Four levers of a strap sealing unit swing about 4.5 degrees on a common fixed shaft. Two of them hold the anvil that the jaws press against.

- The shaft sits between two aluminium cheeks, 193.6 mm apart and 15.9 mm thick. Nothing may stand out beyond them.
- From the middle: anvil levers at 76.2 to each side, two light levers at 50.8 to each side. All are 9.5 mm thick, with spacers between.
- Lever bosses are 44 mm across. Bores in levers and cheeks will follow the shaft.
- Load: the jaws push the anvil away with 5.8 kN, which the two anvil levers pull on the shaft, half each, once per strap.
- It must come apart for service by taking off one cheek.
- Quantity: 40 a year.

Each anvil lever pulls with 2.9 kN, 27.6 from the middle of its seat in the cheek. The body therefore carries 80 N m, the same all the way between the two levers. At 21.95 diameter that is 77 MPa, modest for C45 under a load that comes and goes with every strap.

At the cheeks the moment has fallen to 2.9 kN x 7 = 20 N m, so the ends can be thinner: 13.98 diameter gives 76 MPa, about the same before the step's notch effect. The step makes a shoulder at each side. The cheeks trap the shaft between these, and no ring or screw is needed. Each end is 14 long and stays 1.9 inside its cheek.

The ends are turned, and the body is ground, because the levers swing on it; their bores are 22, which leaves 0.05 for grease. All edges have a lead-in, so levers and spacers slide on from either end.

The model, in CadQuery:

```python
"""Pivot shaft."""

import cadquery as cq

FITTED = 0.02  # a shaft is this much under the bore that it slips into
CHEEK_Y = 96.8
PIVOT_D = 22
PIVOT_END = (14, 14)
EDGE = 0.5  # each outside edge has a lead-in


def shaft(d, half_length):
    """A round bar about z, centred on the origin, with a lead-in at both ends."""
    return (
        cq.Workplane("XY")
        .circle(d / 2)
        .extrude(half_length, both=True)
        .edges("%CIRCLE")
        .chamfer(EDGE)
    )


d, length = PIVOT_END
result = shaft(PIVOT_D - 0.05, CHEEK_Y).union(shaft(d - FITTED, CHEEK_Y + length))
```
